Under the platform of our lift stage, two scissor arms turn on fixed pivots. This block carries those pivots.

Measure from the platform's underside and the stage's centreline. The pivot axis runs across, 14 mm below the underside, and the arms' bushes bear on end faces at 36 mm either side. Each pivot is a shoulder screw: 8 mm shoulder, 20 mm long, with an M6 thread reaching 11 mm beyond it. The arm, collar and spring use 14 mm of the shoulder. The platform has blind M4 threads at ±8.5 mm that take 4.8 mm of screw, and 4 mm dowels at ±28 mm standing 5 mm out.

The arms push up with 85 N in all when the stage is low, and pull down with 52 N when it is fully raised. 300 a year, dry lab, dark finish.

The forces are small, so position matters more than strength here. Both pivots must share one axis, square to the end faces. I mill the block from a bar of 6061-T6, 16 x 72 x 22 mm, and anodise it black.

Of each 20 mm shoulder, 6 mm is left over. I sink it into a close 8 mm pilot ahead of the M6 thread, so the shoulder carries the arm's side load and the thread only clamps. The pilot also places the pivot better than a thread would.

Two M4 x 20 screws hold the block up, sharing the 52 N pull. Their counterbores are 6.8 mm deep, which leaves exactly 4.8 mm of thread in the platform. They sit near the middle, clear of the pivot holes, which end about 15 mm from the centreline. The dowel holes are slightly over size, so the block lifts off its dowels. They are 6 mm deep for the 5 mm of pin.

CAD program (CadQuery, mm):

```python
"""Upper pivot block, drawn upside down: z = 0 is its face against the platform's underside, and z runs down from there."""

import math
import cadquery as cq

BLIND_GRIP = 4.8
PIVOT_H = 14
INNER_Y = 36  # half the block's width, out to the faces where the arms' bushes bear
END_PIN = 8
PIVOT_PILOT, PIVOT_THREAD, PIVOT_DRILL = 6, 18.5, 20.1  # the pilot bears the arm's load
BLOCK_T, BLOCK_H = 16, 22
UPPER_BLOCK_SCREW_Y, UPPER_BLOCK_DOWEL_Y, UPPER_BLOCK_SCREW_L = 8.5, 28, 20
DOWEL_D = 4
DOWEL_IN_BLOCK = 6
JACK_D = 2.845
SLIP = 0.02
EDGE = 0.5
TAP_DRILL = {2: 1.6, 2.5: 2.05, 3: 2.5, 4: 3.3, 5: 4.2, 6: 5, JACK_D: 2.25}
CLEAR = {2: 2.4, 2.5: 2.9, 3: 3.4, 4: 4.5, 5: 5.5}
CBORE = {2.5: 5, 3: 6, 4: 7.5, 5: 9}
POINT = math.tan(math.radians(20))  # a 140 degree drill's tip, in radii
SIDES = (-1, 1)


def turned(outline):
    """A solid of revolution about z, from (radius, z) corners."""
    return cq.Workplane("XZ").polyline(outline).close().revolve(360, (0, 0), (0, 1))


def hole(*steps, lead):
    """The room of a hole down from z = 0: (diameter, depth) steps, with a chamfer at the mouth, and a drill's point at the far end."""
    outline, top = [(0, 0), (steps[0][0] / 2 + lead, 0)], lead
    for d, depth in steps:
        outline += [(d / 2, -top), (d / 2, -depth)]
        r, top = d / 2, depth
    return turned([*outline, (0, -top - r * POINT)])


def dowel_hole(d, depth):
    return hole((d, depth), (DOWEL_D - 0.2, depth + 0.6), lead=0.3)


def pivot_hole():
    """Pilot and thread for an ISO 7379 shoulder screw."""
    return hole((END_PIN, PIVOT_PILOT), (6, PIVOT_THREAD), (TAP_DRILL[6], PIVOT_DRILL), lead=0.3)


def pivot_block(half_width):
    block = (
        cq.Workplane("XY")
        .box(BLOCK_T, 2 * half_width, BLOCK_H, centered=(True, True, False))
        .faces("<Z or >Z")
        .edges()
        .chamfer(EDGE)
    )
    for s in SIDES:
        block = block.cut(
            pivot_hole().rotate((0, 0, 0), (1, 0, 0), -90 * s).translate((0, s * half_width, PIVOT_H))
        )
    return block


block = (
    pivot_block(INNER_Y)
    .faces(">Z")
    .workplane(origin=(0, 0, BLOCK_H))
    .pushPoints([(0, s * UPPER_BLOCK_SCREW_Y) for s in SIDES])
    .cboreHole(CLEAR[4], CBORE[4], BLOCK_H - UPPER_BLOCK_SCREW_L + BLIND_GRIP)
)
for s in SIDES:
    block = block.cut(
        dowel_hole(DOWEL_D + SLIP, DOWEL_IN_BLOCK)
        .rotate((0, 0, 0), (1, 0, 0), 180)
        .translate((0, s * UPPER_BLOCK_DOWEL_Y, 0))
    )

result = block
```
